This part joins a drone's motor to its arm and houses the speed controller. Peak loads are 150 N upward and 5 N m about the rotor axis.

Origin: rotor axis at arm height; the arm lies toward −x.
- Arm: 40 mm carbon tube ending at x −54, tilted 2 degrees to the rotor's plane and rising toward −x. It has level M3 cross holes at x −72 and −82 and an M3 locating screw from below at x −66.
- Motor: 54 mm foot at z 11, four M4 on 46 mm. Its bell, 88 mm across, turns above z 12. A wave washer, 27.8 x 22 mm and 1 mm high when loaded, pushes up a bearing whose underside is at z 11. The shaft's end reaches z 7.5.
- Controller: 30 x 56 mm, hung from z 7 on two M3 at (0, ±20).
- Cover: 86 mm, at z −9, four M3 on 77 mm.

A 15 x 8 mm plug comes through the arm. Cooling air rises to the winding. 1,600 a year.

At the socket's mouth the thrust makes 150 × 94 = 14 N m. A 40 mm deep socket holds the tube, split by a 2 mm slit on top. Two M3 bolts cross its 44 mm flats. They close the socket and pass through the tube, so the arm can't pull out even if the clamp slips.

The pod is a 92 mm cup with 4 mm walls and a 4 mm deck. A 29 mm recess, 1 mm deep, holds the wave washer on a ledge round a 24 mm hole, which clears the shaft's end. Four curved slots in the deck pass air to the winding. Four columns inside the wall take the cover's screws. A 22 x 13 mm slot lets the plug through from the tube.

The socket's high part stops at x −46, 2 mm from the turning bell.

I mill it from 6061-T6 plate, because the motor seat, washer recess and tilted socket all need machining. The socket is cut on an angle plate.

The model, in build123d:

```python
"""Motor mount."""

import math
from build123d import *

ROTOR_LEAN = 2
COLLAR_D = 45
TUBE_D = 40
POD_D, POD_TOP, POD_LOW, POD_DECK, POD_ROOM = 92, 11, -9, 4, 84
SOCKET_MOUTH, SOCKET_FLOOR, SOCKET_BACK, SOCKET_FLATS = -94, -54, -46, 44
CLAMP_BOLTS, CLOCK_SCREW, SLIT, SLIT_END = (-72, -82), -66, 2, -60
LOOM_SLOT, LOOM_SLOT_L, LOOM_Z, SOCKET_RECESS = (22, 13), 15, -2.5, (34, -50)  # passes the loom's plug
VENT_R = 34
VENT_ARC = 36
DECK_VENT = 12
COVER_PCD = 77
FOOT_PCD = 46
BEARING_D = 28
BEARING_LIP = 24
PRELOAD_GAP = 1
PRELOAD_SEAT_D, PRELOAD_SEAT_Z = BEARING_D + 1, POD_TOP - PRELOAD_GAP  # the wave washer lifts the lower bearing, as the thrust does
METRIC = {2: (0.4, 2.4, 4, 2.8, 1.5, 3.8), 3: (0.5, 3.4, 5.5, 4, 2.5, 5.5), 4: (0.7, 4.5, 7, 5, 3, 7), 5: (0.8, 5.5, 8, 5, 4, 8.5)}
Y = Vector(0, 1, 0)
Z = Vector(0, 0, 1)
CUT, KEEP = Mode.SUBTRACT, Mode.INTERSECT
SIDES = (1, -1)


def polar(r, angle):
    return r * math.cos(math.radians(angle)), r * math.sin(math.radians(angle))


def bolt_circle(d, count=4, start=45):
    return [polar(d / 2, start + k * 360 / count) for k in range(count)]


def outline(corners, plane=Plane.XY):
    """A sketch through corners (u, v) or (u, v, radius)."""
    with BuildSketch(plane) as sketch:
        Polygon(*[p[:2] for p in corners], align=None)
        for u, v, *r in corners:
            if any(r):
                fillet(sketch.vertices().sort_by_distance((u, v, 0))[0], r[0])
    return sketch.sketch


def prism(corners, start, end, plane=Plane.XY, mode=Mode.ADD):
    return extrude(outline(corners, plane.offset(start)), end - start, dir=plane.z_dir, mode=mode)


def turned(profile, plane=Plane.XY, mode=Mode.ADD):
    """A profile of (radius, height) revolved about the plane's normal."""
    return revolve(outline(profile, Plane(plane.origin, plane.x_dir, -plane.y_dir)), Axis(plane.origin, plane.z_dir), mode=mode)


def rod(d, start, end, mode=Mode.ADD):
    run = Vector(end) - Vector(start)
    with Locations(Plane(start, z_dir=run)):
        return Cylinder(d / 2, run.length, align=(Align.CENTER, Align.CENTER, Align.MIN), mode=mode)


def hole(at, along, d, depth):
    return {"at": tuple(at), "along": tuple(along), "d": d, "depth": depth}


def clearance(at, along, size, depth):
    return hole(at, along, METRIC[size][1], depth)


def tapped(at, along, size, length, pitch=None):
    pitch = pitch or METRIC[size][0]
    return {**hole(at, along, size - pitch, length + 3 * pitch + 0.3 * size), "tap": size, "tap_depth": length, "pitch": pitch}


def drill(holes):
    """Cuts a table of holes; threads stand at their major diameter."""
    for h in holes:
        at, along, r = Vector(h["at"]), Vector(h["along"]), h.get("ream", h["d"]) / 2
        turned([(0, -1), (r, -1), (r, h["depth"] - 0.6 * r), (0, h["depth"])], Plane(at, z_dir=along), CUT)
        if "tap" in h:
            rod(h["tap"], at - along, at + along * h["tap_depth"], CUT)
        if "countersink" in h:
            turned([(0, 0), (h["countersink"] / 2, 0), (0, h["countersink"] / 2)], Plane(at, z_dir=along), CUT)


def spot(place, *point):
    return (place * Pos(*point)).position


def way(place, direction):
    return spot(place, *direction) - place.position


ALONG_ARM = Rot(0, ROTOR_LEAN, 0)  # the arm's frame, seen from the pod
SOCKET_PLANE = Plane(ALONG_ARM * Plane.YZ.location)
SOCKET_SLOPE_Z = 18.5
MOUNT_CROSS_HOLES = [clearance(spot(ALONG_ARM, u, SOCKET_FLATS / 2, 0), -Y, 3, SOCKET_FLATS + 2) for u in CLAMP_BOLTS]
MOUNT_CROSS_HOLES += [clearance(spot(ALONG_ARM, CLOCK_SCREW, 0, -COLLAR_D / 2), way(ALONG_ARM, Z), 3, 5)]
COVER_TAPS = [tapped((*at, POD_LOW), Z, 3, 8) for at in bolt_circle(COVER_PCD)]
DECK_HOLES = [clearance((*at, POD_TOP - POD_DECK), Z, 4, POD_DECK + 2) for at in bolt_circle(FOOT_PCD)]
ESC_SCREWS = [(0, s * 20) for s in SIDES]
ESC_TAPS = [tapped((*at, POD_TOP), -Z, 3, POD_DECK + 1) for at in ESC_SCREWS]


def pod_plan():
    with BuildSketch() as plan:
        Circle(POD_D / 2)
        Rectangle(2 - SOCKET_MOUTH, SOCKET_FLATS, align=(Align.MAX, Align.CENTER))
        fillet(plan.vertices().filter_by_position(Axis.X, SOCKET_BACK, 0), 6.5)
    return plan.sketch


def pod_room(d=POD_ROOM):
    with BuildSketch() as room:
        Circle(d / 2)
        with Locations(*bolt_circle(COVER_PCD)):
            Circle(4, mode=CUT)
        fillet([v for v in room.vertices() if abs(v.Y) > 1 and Vector(v).length > d / 2 - 0.01], 6.5)
    return room.sketch


def vents(width, count):
    """Air slots under the winding, a quarter turn apart."""
    with BuildSketch() as slots:
        for k in range(count):
            SlotArc(Edge.make_three_point_arc(*[polar(VENT_R, 90 * (k - 1) + n * VENT_ARC / 2) for n in (-1, 0, 1)]), width)
    return slots.sketch


def loom_slot():
    with BuildSketch(SOCKET_PLANE.offset(SOCKET_FLOOR)) as slot:
        with Locations((0, LOOM_Z)):
            SlotOverall(*LOOM_SLOT)
    return slot.sketch


r = COLLAR_D / 2
with BuildPart() as socket:
    turned([(0, SOCKET_MOUTH), (r, SOCKET_MOUTH), (r, SOCKET_BACK + 1), (80, SOCKET_BACK + 1), (80, 60), (0, 60)], SOCKET_PLANE)
with BuildPart() as part:
    extrude(pod_plan(), r + 4, both=True)
    prism([(60, POD_LOW), (60, POD_TOP), (SOCKET_BACK, POD_TOP), (SOCKET_BACK, SOCKET_SLOPE_Z), (SOCKET_BACK - 12, SOCKET_SLOPE_Z + 12),
           (-110, 40), (-110, -40), (SOCKET_BACK, -40), (SOCKET_BACK, POD_LOW)], -60, 60, Plane.XZ, KEEP)
    add(socket.part, mode=KEEP)
    seat = TUBE_D / 2 + 0.03
    turned([(0, SOCKET_MOUTH), (seat + 0.5, SOCKET_MOUTH), (seat, SOCKET_MOUTH + 0.5), (seat, SOCKET_FLOOR), (0, SOCKET_FLOOR)], SOCKET_PLANE, CUT)
    rod(SOCKET_RECESS[0], spot(ALONG_ARM, SOCKET_FLOOR, 0, 0), spot(ALONG_ARM, SOCKET_RECESS[1], 0, 0), CUT)
    extrude(loom_slot(), LOOM_SLOT_L, mode=CUT)
    extrude(vents(DECK_VENT, 4), POD_TOP, dir=Z, mode=CUT)
    extrude(Pos(0, 0, POD_LOW) * pod_room(), POD_TOP - POD_DECK - POD_LOW, dir=Z, mode=CUT)
    rod(BEARING_LIP, (0, 0, 0), (0, 0, POD_TOP), CUT)
    rod(PRELOAD_SEAT_D, Z * PRELOAD_SEAT_Z, Z * POD_TOP, CUT)
    with BuildSketch(Plane.XY.offset(POD_TOP)):
        SlotCenterPoint((SOCKET_MOUTH, 0), (SLIT_END, 0), SLIT)
    extrude(amount=COLLAR_D, mode=CUT)
    drill(MOUNT_CROSS_HOLES + COVER_TAPS + DECK_HOLES + ESC_TAPS)

result = part.part
```
